One forearm plate serves both arms of a fencing puppet, 80,000 a year. From the elbow strap's centre (nylon, 2 x 0.9 mm), x runs forward and y up. At x 32.5, y 1 a control rod is clamped on by a post whose hexagon neck, 7.0 mm across flats and 2.7 mm long, must not turn. The post's 16 mm flange covers one face, an 18 mm washer the other.

On the right arm a 2.4 mm spear shaft runs forward at y 9. It ends at x 30 in a 4.4 mm ball with flats 3 mm apart, which flange and washer partly cover. It must take 10 N of thrust and not pull out forward. At x 67 a 3 mm thick guard or shield stands square across the arm; a 10 N thrust may hit the shield 15 mm off centre. A rough pull at the elbow is 30 N.

The ball's flats settle the thickness: in 3 mm plywood they lie flush, and flange and washer trap them. Everything else is outline, so the plate is laser cut.

A hook on the upper edge carries the spear in a keyhole. The ball drops sideways into a 4.6 mm eye, which takes the thrust, and a 3.4 mm waist stops it from coming forward. The mouth is 3 mm wide for the 2.4 mm shaft. Just over 2 mm of wood remains between the eye and the 7.2 mm hexagon that locks the post.

At the front the 15 mm plate narrows to a 7 mm shoulder with a tenon 5 mm high and 3 mm long, as deep as the shield is thick. The off-centre thrust bends its root by 150 N mm, or 150 / 7.5 = 20 MPa, which I would test. Small lead-ins start it in the mortise.

The elbow hole is 3.5 mm with 1.75 mm of wood outside it, the thinnest spot under the 30 N pull.

The part in CadQuery (millimetres):

```python
"""Forearm."""

import math
import cadquery as cq

PLY = 3
TIE_HOLE = 3.5
TIE_EDGE = 3.5  # from a tie hole's centre to the plate's end
FOREARM_L, FOREARM_W, WRIST_L = 67, 15, 8
TENON_W, WRIST_W = 5, 7  # the wrist is the shoulder that shield and guard stop on
TENON_TAPER = (0.5, 0.4)  # length and depth of its lead-in
PIVOT = (32.5, 1)
PIVOT_AF = 7.2  # across the flats of the hexagon hole that keys the post
HOOK_BACK, HOOK_FRONT, HOOK_TOP, HOOK_RAKE = 21, 42, 14.5, 1
SPEAR_Y, BUTT_X = 9, 30
EYE_D, WAIST_W, FLARE_W, BARB_X, MOUTH_W = 4.6, 3.4, 5, 38.5, 3

half, wrist = FOREARM_W / 2, FOREARM_L - WRIST_L
heel = half - TIE_EDGE
tip, cheek = FOREARM_L + PLY, TENON_W / 2
plate = (
    cq.Workplane("XY")
    .moveTo(heel - half, 0)
    .threePointArc((heel - half * math.sqrt(0.5), half * math.sqrt(0.5)), (heel, half))
    .lineTo(wrist, half)
    .tangentArcPoint((FOREARM_L, WRIST_W / 2), relative=False)
    .lineTo(FOREARM_L, cheek)
    .lineTo(tip - TENON_TAPER[0], cheek)
    .lineTo(tip, cheek - TENON_TAPER[1])
    .lineTo(tip, 0)
    .mirrorX()
    .extrude(PLY / 2, both=True)
)

# Hook, with a keyhole for the spear's pommel
jaw = SPEAR_Y + MOUTH_W / 2
hook = (
    cq.Workplane("XY")
    .polyline([(HOOK_BACK, 0), (HOOK_FRONT, 0), (HOOK_FRONT, jaw), (HOOK_FRONT - HOOK_RAKE, HOOK_TOP), (HOOK_BACK, HOOK_TOP)])
    .close()
    .extrude(PLY / 2, both=True)
)
waist, barb = math.sqrt(EYE_D**2 - WAIST_W**2) / 2, BARB_X - BUTT_X
keyhole = (
    cq.Workplane("XY", origin=(BUTT_X, SPEAR_Y, 0))
    .circle(EYE_D / 2)
    .extrude(PLY, both=True)
    .polyline([(waist, -WAIST_W / 2), (barb, -FLARE_W / 2), (barb, FLARE_W / 2), (waist, WAIST_W / 2)])
    .close()
    .extrude(PLY, both=True)
    .moveTo(0, 0)
    .rect(HOOK_FRONT - BUTT_X, MOUTH_W, centered=(False, True))
    .extrude(PLY, both=True)
)

forearm = (
    plate.union(hook)
    .cut(keyhole)
    .moveTo(0, 0)
    .circle(TIE_HOLE / 2)
    .moveTo(*PIVOT)
    .polygon(6, PIVOT_AF / math.cos(math.pi / 6))
    .cutThruAll()
)

result = forearm
```
